Liquid leaves a drone's spray tank through this chamber, which feeds two pumps. Depths are measured from the end face of the tank's outlet, on its axis.

- Outlet: 62 mm across. A flat gasket, 52 x 62 mm and 1.6 mm thick when squeezed, lies on its end and needs centring.
- A nut with a 52 mm hole draws the sump up. It is slipped on from below before the pumps are joined.
- Two polypropylene pump casings face each other, axes 34 mm down. Each has a 16 mm spout, 6 mm long, with a shoulder that butts 23 mm from the outlet's axis. These joints are permanent and must not leak.
- A strainer disc, 39 x 1 mm, lies across the top.
- A level switch with M8 thread passes the bottom, sealed inside 48 mm down.
- Flow 12 litres a minute; pesticide and fertiliser.
- 15,000 a year.

The permanent joints choose the material: polypropylene welds to polypropylene, and it resists the chemicals. I mould the sump in PP, with one slide for each port.

The body is a cup with walls and floor about 3 mm thick. Its flange is also 3 mm thick and 62 mm across, so the nut can pull on it all round. A low rim, 51.8 mm across, stands 1.2 mm above the flange and centres the gasket.

The ports are short for the nut's sake. They are 20 mm across at their ends, 23.5 mm from the axis, so their corners lie 25.5 mm out. The nut's hole has a radius of 26 mm and just passes. The port bores taper from 16.2 mm at the mouth and centre the spouts for welding.

The last 0.5 mm of each port is there to melt. The bores are wider than the spouts, so ports that ended at 23 mm, just where the shoulders must come to rest, would give the welds nothing to melt, and the joints might leak. The 19 mm shoulders are welded to the ports' ends and pressed home to 23 mm.

A step at the top, 39 mm across, holds the strainer. The floor has an 8.2 mm hole for the switch and a flat inside for its seal.

CAD program (OpenSCAD, mm):

```openscad
// Sump. z points up, and the end face of the tank's outlet lies at z = -172.

$fn = 180;
eps = 0.01;

OUTLET_D = 62;
OUTLET_END = -172;
PUMP_Z = -206;
SUMP_PORT = 23;  // where the casings' shoulders come to rest
WELD_STOCK = 0.5;  // the ports' ends melt back by this much
GASKET_T = 2;
SUMP_SEAT = OUTLET_END - 0.8 * GASKET_T;
UNION_SEAT = SUMP_SEAT - 3;
SUMP_GASKET = [52, 62];
SIDES = [-1, 1];

r = OUTLET_D / 2;
pilot = SUMP_GASKET[0] / 2 - 0.1;
seat = SUMP_SEAT;
end = SUMP_PORT + WELD_STOCK;

// Arc of the given radius between a level floor that ends at corner and a wall that rises from there to top.
function floor_fillet(corner, top, radius, steps = 24) =
    let (
        lean = atan2(top[0] - corner[0], top[1] - corner[1]),
        x = corner[0] - radius * tan((90 - lean) / 2),
        y = corner[1] + radius
    )
    [for (i = [0:steps])
        let (a = -90 + (90 - lean) * i / steps)
        [x + radius * cos(a), y + radius * sin(a)]];

// Revolves a half section of (radius, height) points about z.
module spin(profile) {
    rotate_extrude() polygon(profile);
}

// Places a port's axis along y, outwards.
module on_port(side) {
    translate([0, 0, PUMP_Z]) rotate([-90 * side, 0, 0]) children();
}

module sump_room() {
    spin(concat(
        [[0, PUMP_Z - 14]],
        floor_fillet([17, PUMP_Z - 14], [18, seat + 0.2], 2),
        [[18, seat + 0.2], [19.5, seat + 0.2], [19.5, seat + 2], [0, seat + 2]]
    ));
}

module sump() {
    difference() {
        union() {
            spin(concat(
                [[0, PUMP_Z - 17]],
                floor_fillet([20, PUMP_Z - 17], [21, UNION_SEAT], 5),
                [[21, UNION_SEAT], [r, UNION_SEAT], [r, seat], [pilot, seat],
                 [pilot - 0.1, seat + 1.2], [0, seat + 1.2]]
            ));
            for (side = SIDES)
                on_port(side)
                    spin([[0, 10], [11, 10], [10, end], [0, end]]);  // narrow enough at its end for the nut to pass
        }
        for (side = SIDES)
            on_port(side)
                spin([[0, 5], [7.8, 5], [8.1, end], [8.1, end + eps], [0, end + eps]]);
        sump_room();
        translate([0, 0, PUMP_Z - 17 - eps])
            cylinder(h = 3 + 2 * eps, d = 8.2);  // level switch
    }
}

sump();
```
